- Screws down through a flaring tool's body and pushes the spindle through a spring; it also forms half of the release clutch.
- Datum: underside of the handle's hub, which rests on the sleeve. Depths go down.
- Body thread M22 × 1, 9.5 mm long; stroke 19 mm. A Ø28 nylon ring stops the sleeve at the bottom.
- Spindle shank Ø7.96 passes through.
- On the spindle's head, at depth 37, stand a thrust bearing (Ø18), disc springs (Ø16) and shims, 30 mm tall together.
- The sleeve must meet that head after 2 mm of overrun.
- A sprung Ø3.9 pawl at radius 10.5 reaches 2.7 mm below the hub, with a 0.2 mm chamfer. Clockwise it must let go once the sleeve has drawn 1.3 mm away; backwards it must drive within one turn.
- Loads: 1.5 kN, 6 N·m.
- 8,000 a year.

The sleeve is a cup. The 30 mm stack on a head at depth 37 puts the pocket's roof at 7 mm, and the 2 mm overrun makes the sleeve 35 mm long. The pocket is Ø18.6, to clear the bearing. That leaves 0.95 mm of wall at the thread relief, where 1.5 kN gives only 1,500 / (π × 19.55 × 0.95) ≈ 26 MPa.

The Ø30 collar carries the clutch. Its notch is 3 mm deep, 0.3 more than the pawl's reach. The forward wall starts about 1.2 mm down, so the chamfered pawl leaves it after 2.7 − 0.2 − 1.2 = 1.3 mm. A ramp then lifts the pawl back to the top face over 280°, and it drops in behind the full-height reverse wall.

It is turned from 16MnCr5 bar with the track milled. Only the collar is case hardened, because the pawl wears it; the thread stays soft. The 8.1 mm bore guides the shank.

CAD program (CadQuery, mm):

```python
"""Feed sleeve. Origin: the middle of the collar's top face."""

import math

import cadquery as cq

feed_d = 22
collar_d = 30
collar_h = 5.5
collar_chamfer = 0.6
relief_d, relief_l = 20.5, 4
sleeve_l = 35
sleeve_bore, pocket_d, pocket_roof = 8.1, 18.6, 7
track_r, track_w = 10.5, 4.763  # the pawl's track in the collar
notch_depth, notch_angle = 3, 15
ramp_depth, ramp_angle = 1.2, 280


def polar(r, angle):
    """The point at this radius and angle in degrees."""
    a = math.radians(angle)
    return (r * math.cos(a), r * math.sin(a))


collar, thread, relief = collar_d / 2, feed_d / 2, relief_d / 2
run_in, thread_top = thread - relief, -collar_h - relief_l
sleeve = (
    cq.Workplane("XZ")
    .polyline([
        (sleeve_bore / 2, 0), (sleeve_bore / 2, -pocket_roof), (pocket_d / 2, -pocket_roof),
        (pocket_d / 2, -sleeve_l), (relief, -sleeve_l), (thread, run_in - sleeve_l),
        (thread, thread_top - run_in), (relief, thread_top), (relief, -collar_h),
        (collar - collar_chamfer, -collar_h), (collar, collar_chamfer - collar_h),
        (collar, -collar_chamfer), (collar - collar_chamfer, 0),
    ])
    .close()
    .revolve(360, (0, 0, 0), (0, 1, 0))
)

# Clutch: a notch, and a ramp that rises clockwise from its low wall
helix = cq.Wire.makeHelix(
    ramp_depth * 360 / ramp_angle, ramp_depth, track_r, center=cq.Vector(0, 0, -ramp_depth), lefthand=True
)
ramp = (
    cq.Workplane("XZ")
    .center(track_r, 0)
    .rect(track_w, 2 * ramp_depth)
    .sweep(cq.Workplane(obj=helix), isFrenet=True)
)

inner, outer = track_r - track_w / 2, track_r + track_w / 2
end_x, end_y = polar(track_r, notch_angle)
cap_x, cap_y = polar(track_w / 2, notch_angle + 90)
notch = (
    cq.Workplane("XY")
    .moveTo(outer, 0)
    .threePointArc(polar(outer, notch_angle / 2), polar(outer, notch_angle))
    .threePointArc((end_x + cap_x, end_y + cap_y), polar(inner, notch_angle))
    .threePointArc(polar(inner, notch_angle / 2), (inner, 0))
    .threePointArc((track_r, -track_w / 2), (outer, 0))
    .close()
    .extrude(-notch_depth)
)

result = sleeve.cut(ramp).cut(notch)
```
